Customers' instruments, 400 x 400 mm and 30 kg, ride on a 390 mm square plate in an uncrewed boat's watertight compartment. It hangs from the underside of a hatch ring with a 430 x 430 mm opening and a 514 mm square outside. Below, the top of the keel's mounting lies 189 mm under that ring, and frames at each side leave 424 mm at the bottom, widening to 454 mm where they end, 6 mm below the ring. Two keel bolts with 25 mm washers stand on the mounting, 50 mm ahead of and behind the centre, and must clamp it alone. An M12 socket goes through the floor 175 mm forward and 175 mm to starboard, and a bought hand port, needing a 114 mm hole and 144 mm across its flange, goes in the front wall to starboard. The boat may roll right over, so the 300 N can act upwards too. We need 100 a year.

A seamless tub has no corner joints to leak, and at 100 a year one plug pays for itself, so the bay is thermoformed in ASA with walls of about 3 mm.

Inside, it measures 412 mm square at the floor and widens by 3° a side, which frees it from the plug and brings it to the ring's opening at the top. It is 180 mm deep. With its 3 mm floor, that leaves 6 mm above the keel's mounting for a bed of adhesive, which absorbs forming errors and carries the payload's weight. A flange 490 mm square bonds to the ring and holds the load when the boat is inverted.

The two holes for the keel's washers are 32 mm wide. The bay can lie 3.5 mm off in any direction and still stay out of the bolts' grip, so creep in the plastic can't loosen the keel. The hand port is centred 89 mm below the rim, where its flange finds flat wall between the radii.

The model, in CadQuery:

```python
"""Payload bay. The port in its front wall lets a hand into the fore compartment. The keel's bolts do not touch it."""

import math
import cadquery as cq

STUD_HOLE = 12.5
DRAFT, TUB_WALL = 3, 3
BAY = dict(half=(206, 206), depth=180, corner=20, floor_r=10, rim_r=10, flange=(245, 245))
PAYLOAD_SOCKET = (-175, -175)
BAY_PORT_AT, BAY_PORT_HOLE = (-100, -89), 114.2  # x, and z from the rim, of a 4 inch inspection port in its front wall
SPAR_PITCH = 100
KEEL_BOLT_ROOM = 32
SPARS = [-SPAR_PITCH / 2, SPAR_PITCH / 2]
ASTERN = (0, 1, 0)


def bore(place, d, depth):
    return place.circle(d / 2).extrude(-depth)


def tub_plug(tub, out):
    """The room in a formed tub, grown by out, under a slab at its rim."""
    sections = []
    for z in (-tub["depth"] - out, 5):
        wider = out + (z + tub["depth"]) * math.tan(math.radians(DRAFT))
        section = cq.Sketch().rect(*[2 * (half + wider) for half in tub["half"]]).vertices().fillet(tub["corner"] + wider)
        sections.append(section.moved(cq.Location((0, 0, z))))
    slab = (
        cq.Workplane("XY", origin=(0, 0, -out))
        .box(*[2 * half + 80 for half in tub["flange"]], 20, centered=(True, True, False))
    )
    plug = (
        cq.Workplane("XY")
        .placeSketch(*sections)
        .loft(ruled=True)
        .faces("<Z")
        .edges()
        .fillet(tub["floor_r"] + out)
        .union(slab)
    )
    rim = plug.faces("|Z").faces(">Z[1]").val().innerWires()[0]
    return plug.newObject(rim.Edges()).fillet(tub["rim_r"] - out)


def formed_tub(tub):
    return (
        tub_plug(tub, TUB_WALL)
        .cut(tub_plug(tub, 0))
        .intersect(cq.Workplane("XY").box(*[2 * half for half in tub["flange"]], 3 * tub["depth"]))
    )


BAY_PORT_WAY = cq.Vector(0, math.cos(math.radians(DRAFT)), math.sin(math.radians(DRAFT)))  # astern, square to the wall
BAY_PORT = cq.Plane(
    origin=(
        BAY_PORT_AT[0],
        -BAY["half"][1] - (BAY["depth"] + BAY_PORT_AT[1]) * math.tan(math.radians(DRAFT)),
        BAY_PORT_AT[1],
    ),
    xDir=(1, 0, 0),
    normal=BAY_PORT_WAY,
)

floor = cq.Workplane("XY", origin=(0, 0, 1 - BAY["depth"]))
bay = (
    formed_tub(BAY)
    .cut(bore(floor.pushPoints([(0, y) for y in SPARS]), KEEL_BOLT_ROOM, TUB_WALL + 2))
    .cut(bore(floor.pushPoints([PAYLOAD_SOCKET]), STUD_HOLE, TUB_WALL + 2))
    .cut(bore(cq.Workplane(BAY_PORT).workplane(offset=1), BAY_PORT_HOLE, TUB_WALL + 2))
)

result = bay
```
